Keep dust and chips out of a ball carriage, with under 1 N of drag per end. Sizes in mm, out from the rail's middle / down from the table; depth from the end cap's face.

Rail: 12 wide, top at 5, corners chamfered 0.4; grooves radius 1.19 at ±6.4/7.5, each with a slot 1 wide in to 4.5.

You mould onto a steel plate 0.4 thick lying on the cap: 24.7 wide, from 0.5 to 8.8 down, with an opening 14.2 wide from 4.3 down. It has 1 mm holes at ±3.6/2.35 and ±10.9/3.2, with cap pockets behind them at least 1.9 across and 3 deep. Keep its pilot holes at ±8.8/4.9 empty.

Screw heads, 3.5 across, clamp bare plate at ±7.3/2.8. An oil hole, 2 across at 0/2.5, stays open. The cap is 26.6 wide and ends 10 down. Oil, -10 to 80 °C; 400,000 yearly.

Oil and -10 to 80 °C point to nitrile rubber, pressed and cured on the plate.

The lip follows the rail's top, sides and grooves. Its root stands 0.3 clear and only its edge is 0.1 tight. It slants outward at 30° and is 0.26 thick and 0.8 long, with a groove behind it, so it bends instead of buckling and drags little.

Tabs fill the rail's slots to 0.1 off their floor. They taper 2° inward, so only the outer edge touches.

The body of the seal is 1.2 thick and 26.3 wide, just inside the cap, and wraps the plate's edges except along the top. Rubber runs through the four holes into heads 1.5 across and 0.8 high, which lock it if the bond fails.

Round seats of 3.7 leave bare steel under the screw heads, because rubber there would creep and loosen them. A 3.1 wide notch keeps the oil hole clear. Four small pips stand on the face.

The model, in CadQuery:

```python
"""End seal."""

import math

import cadquery as cq

RAIL_W, RAIL_H, RAIL_FOOT, RAIL_CHAMFER = 12, 8, 13, 0.4
RAIL_TOP = RAIL_FOOT - RAIL_H
RELIEF_W = 1
BALL_D = 2.381
ROW_Y, ROW_Z = 6.4, 7.5  # centre line of a loaded row
BODY_H = 10
SCREW_Y, SCREW_Z = 7.3, 2.8
OIL_Z = 2.5
CORES = [(3.6, 2.35, 3.2, 1.9), (10.9, 3.2, 2.6, 3)]
SEAL_T, SEAL_W, SEAL_Z, SEAL_END, SEAL_CORNER, SEAL_R = 1.2, 26.3, 0.5, 9.6, 1.5, 0.7
LIP_ROOT, LIP_TIP, LIP_T = 0.8, 1.5, 0.3  # the lip slants outward, past the seal's face
LIP_CLEAR, LIP_GRIP = 0.3, 0.1  # its root stands clear of the rail, and only its edge is moulded tighter
FLEX_Y, FLEX_R = 7.3, 0.4  # groove behind the lip
TAB_Y, TAB_W, TAB_TAPER = 4.6, 1.5, 2  # tabs that fill the slots in the rail's grooves to 0.1 off the floor, and touch only with their outer edge
NOTCH_W, SEAT_D = 3.1, 3.7  # bare plate round the oil hole and under the screw heads
PIPS, PIP_H = [(11.1, 3, 1.3), (9.7, 5.8, 0.8)], 0.3  # y, z, diameter
PLATE_T, PLATE_RIM, PLATE_GAP, PLATE_BRIDGE, PLATE_R = 0.4, 0.8, 14.2, 4.3, 1.3
KEY_D, KEY_HEAD, KEY_H = 1, 1.5, 0.8  # the rubber runs through the primed plate and forms heads in the cap's pockets
SIDES = (1, -1)


def both(y, z):
    """A place on each side of the rail."""
    return [(side * y, z) for side in SIDES]


KEYS = [place for y, z, width, height in CORES for place in both(y, z)]


def rail_section(sketch, grow, side=1):
    """The mini rail 12, larger all round by so much, drawn from the seal's end on one side round to the other; its grooves are plain arcs"""
    half = side * (RAIL_W / 2 + grow)
    top = RAIL_TOP - grow
    corner = RAIL_CHAMFER + grow / 2
    radius = BALL_D / 2 - grow
    rise = math.sqrt(radius**2 - (ROW_Y - abs(half)) ** 2)
    floor = side * (ROW_Y - radius)
    return (
        sketch.lineTo(half, ROW_Z + rise)
        .threePointArc((floor, ROW_Z), (half, ROW_Z - rise))
        .lineTo(half, top + corner)
        .lineTo(half - side * corner, top)
        .lineTo(-half + side * corner, top)
        .lineTo(-half, top + corner)
        .lineTo(-half, ROW_Z - rise)
        .threePointArc((-floor, ROW_Z), (-half, ROW_Z + rise))
        .lineTo(-half, SEAL_END)
    )


def seal_block(inset, thickness):
    """The seal's outside with sharp corners, drawn in by so much except along the block's top."""
    half, end = SEAL_W / 2 - inset, SEAL_END - inset
    return (
        cq.Workplane("YZ")
        .polyline(
            [
                (half - SEAL_CORNER, SEAL_Z),
                (half, SEAL_Z + SEAL_CORNER),
                (half, end),
                (-half, end),
                (-half, SEAL_Z + SEAL_CORNER),
                (-half + SEAL_CORNER, SEAL_Z),
            ]
        )
        .close()
        .extrude(thickness)
    )


def lip_section(x, grow):
    half = RAIL_W / 2 + grow
    sketch = cq.Workplane("YZ", origin=(x, 0, 0)).moveTo(half + LIP_T, SEAL_END)
    sketch = rail_section(sketch, grow + LIP_T).lineTo(-half, SEAL_END)
    return rail_section(sketch, grow, side=-1).close().val()


opening = rail_section(
    cq.Workplane("YZ").moveTo(RAIL_W / 2 + LIP_CLEAR, SEAL_END), LIP_CLEAR
).close().extrude(SEAL_T)
notch = cq.Workplane("YZ").slot2D(2 * OIL_Z + NOTCH_W, NOTCH_W, 90).extrude(SEAL_T)
seats = cq.Workplane("YZ").pushPoints(both(SCREW_Y, SCREW_Z)).circle(SEAT_D / 2).extrude(SEAL_T)
seal = seal_block(0, SEAL_T).edges("|X").fillet(SEAL_R).cut(opening).cut(notch).cut(seats)

# the plate that it is moulded on
gap = (
    cq.Workplane("XY", origin=(0, 0, PLATE_BRIDGE))
    .box(PLATE_T, PLATE_GAP, BODY_H, centered=(False, True, False))
    .edges("|X")
    .fillet(PLATE_R)
)
plate = (
    seal_block(PLATE_RIM, PLATE_T)
    .cut(gap)
    .edges("|X")
    .edges(">Z")
    .fillet(SEAL_R)
    .cut(cq.Workplane("YZ").pushPoints(KEYS).circle(KEY_D / 2).extrude(PLATE_T))
)
seal = seal.cut(plate)
seal = seal.union(cq.Workplane("YZ").pushPoints(KEYS).circle(KEY_HEAD / 2).extrude(-KEY_H))

for y, z, d in PIPS:
    seal = seal.union(
        cq.Workplane("YZ", origin=(SEAL_T, 0, 0)).pushPoints(both(y, z)).circle(d / 2).extrude(PIP_H)
    )
seal = seal.faces(">X").edges().fillet(0.8 * PIP_H)

# groove behind the lip
groove = (
    cq.Workplane("XY", origin=(LIP_ROOT, 0, RAIL_TOP - LIP_CLEAR - LIP_T))
    .box(SEAL_T, 2 * FLEX_Y, RAIL_H, centered=(False, True, False))
    .edges("|X")
    .fillet(FLEX_R)
)
seal = seal.cut(groove)

# the lip
lip = cq.Solid.makeLoft([lip_section(LIP_ROOT, LIP_CLEAR), lip_section(LIP_TIP, -LIP_GRIP)], True)
seal = seal.union(cq.Workplane(obj=lip))

shrink = 2 * LIP_TIP * math.tan(math.radians(TAB_TAPER))
tab = (
    cq.Workplane("YZ", origin=(0, TAB_Y + TAB_W / 2, ROW_Z))
    .slot2D(TAB_W - shrink, RELIEF_W - shrink)
    .workplane(offset=LIP_TIP)
    .slot2D(TAB_W, RELIEF_W)
    .loft(ruled=True)
)
seal = seal.union(tab).union(tab.mirror("XZ"))

result = seal
```
